A console and a sensor turret stand on the robot's deck, which is formed ABS, 3 thick. Between them and the deck goes a base that gives them a true, stiff seat and lets no water creep to the cable holes. 120 a year.

Datum: the deck's centreline, x rearward. The deck is flat within 0.2 mm from x −148 to 330 and y ±190.
- Console foot: x −16 to 284, up to y ±169, on foam tape
- Turret foot: x −136 to −16, where it meets the console, up to y ±96
- M4 screws from below: (43, ±146), (254, ±144), (−71, ±44), (−43, ±44)
- Cable holes: 50 at (−52, 0) and (138, 0); 30 at (248, 32) and (236, −90)

The holes take bought sealing grommets made for a wall of 8, deck included. The deck gets splashed and wiped, and hands lean on the console.

The grommets settle the thickness: 8 less the deck's 3 leaves 5. That is also stiff enough to hold the console's rim level on its foam tape, which a formed deck alone would not.

The part is flat, so it is routed from ABS sheet and needs no form. A laser would melt the edges and give off toxic fumes, hydrogen cyanide among them. ABS on ABS bonds well, and both grow alike with heat. It is bonded over its whole underside, so water finds no gap to creep through.

The outline follows the two feet and stands out beyond them, by 11 at the turret's front and 12 at the console's tail. The feet thus stand at least 5 above the deck, and splashes run off round them. Its corners have radii of 20 to 60, like the shapes above.

The eight screw holes are 5 across for M4, which takes up small errors between the deck's holes and the threads above. The cable holes are cut to the grommets' sizes.

The part in CadQuery (millimetres):

```python
"""Plinth."""

import cadquery as cq

SIDES = (-1, 1)
PLINTH_T, PLINTH = 5, [(-147, 74, 20), (-48, 176, 60), (296, 172, 55)]
CONSOLE_SCREWS = [(x, s * y) for x, y in ((43, 146), (254, 144)) for s in SIDES]
LIDAR_X = -57
PILLAR_HOLES = (28, 88)
CABLE_WAYS = [(-52, 0, 50), (138, 0, 50), (248, 32, 30), (236, -90, 30)]


def both(half):
    """A half outline and its mirror image about y = 0."""
    return half + [(x, -y, r) for x, y, r in half[::-1]]


outline = both(PLINTH)

plinth = cq.Workplane("XY").polyline([(x, y) for x, y, r in outline]).close().extrude(PLINTH_T)
for x, y, r in outline:
    corner = cq.selectors.NearestToPointSelector((x, y, PLINTH_T / 2))
    plinth = plinth.edges("|Z").edges(corner).fillet(r)

for x, y, d in CABLE_WAYS:
    plinth = plinth.cut(cq.Workplane("XY").center(x, y).circle(d / 2).extrude(PLINTH_T))

plinth = (
    plinth.faces(">Z").workplane(origin=(0, 0, 0))
    .pushPoints(CONSOLE_SCREWS)
    .hole(5)
    .faces(">Z").workplane(origin=(LIDAR_X, 0, 0))
    .rarray(*PILLAR_HOLES, 2, 2)
    .hole(5)
)

result = plinth
```
